In our robot's lift, a left and a right crank must swing as one. This shaft joins them and carries them in the lift's two side frames. There is one at the front and one at the rear, so 2,000 a year.

All positions are from the shaft's middle:
- Frames: plain lined bushes of 25 mm bore and 20 mm length, centred at ±135 mm.
- Cranks: 20 mm thick, centred at ±96 mm, each with a hexagonal hole 32 mm across flats.
- Between crank and frame sits a loose tube of 38 mm bore, which stops the crank moving outward. The shaft has to stop it moving inward.

Each crank pushes the shaft sideways with up to 19 kN. With the load to one side, about 200 N·m passes from one crank to the other. The shaft swings 26° in 3 s, dry and unlubricated.

The cranks' holes call for a hexagon, so I start from hexagon bar, 42CrMo4, 36 mm across flats. Milling the ends down to 31.94 mm gives the cranks 0.06 mm of play and leaves shoulders at ±86 mm, exactly where their inner faces lie. No collars or rings are needed. The seats' corners measure 36.9 mm, so the 38 mm tubes pass over them.

Beyond ±123 mm the bar is turned to journals of 24.95 mm, which run out to ±145 mm, level with the frames' outer faces. The ends have 1 mm chamfers to enter the bushes.

Bending decides the size: 19 kN × 39 mm = 741 N·m at each crank. On the milled hexagon, with a section modulus of 3,390 mm³, that is about 220 MPa. The journal's root sees 19 kN × 12 mm, or 150 MPa. Both suit this steel.

The part in build123d (millimetres):

```python
"""Cross shaft."""

from build123d import *

JOURNAL_D = 25
SHAFT_AF = 32
RUNNING_PLAY = 0.05
SHAFT_BAR = 36
PLATE_20 = 20
PLATE_15 = 15
LINK_GAP = 2
FRAME_Y = 135
LAYER = (PLATE_20 + PLATE_15) / 2 + LINK_GAP
RESTRAINT_Y, UPPER_Y, LOWER_Y = (FRAME_Y + k * LAYER for k in (1, -1, -2))


def hexagon(across_flats):
    with BuildSketch() as section:
        RegularPolygon(across_flats / 2, 6, major_radius=False)
    return section.sketch


HEX_PLAY = 0.06
SHAFT_END, SHAFT_SHOULDER = FRAME_Y + PLATE_20 / 2, FRAME_Y - PLATE_20 / 2 - LINK_GAP
CRANK_SHOULDERS = 2 * [LOWER_Y - PLATE_20 / 2]
bar = SHAFT_BAR
seat = SHAFT_AF
journal = JOURNAL_D
shoulders = CRANK_SHOULDERS

with BuildPart() as shaft:
    Cylinder((journal - RUNNING_PLAY) / 2, 2 * SHAFT_END)
    chamfer(shaft.edges().filter_by(GeomType.CIRCLE), 1)
    extrude(hexagon(seat - HEX_PLAY), SHAFT_SHOULDER, both=True)
    extrude(Pos(0, 0, shoulders[0]) * hexagon(bar), -sum(shoulders))

result = shaft.part
```
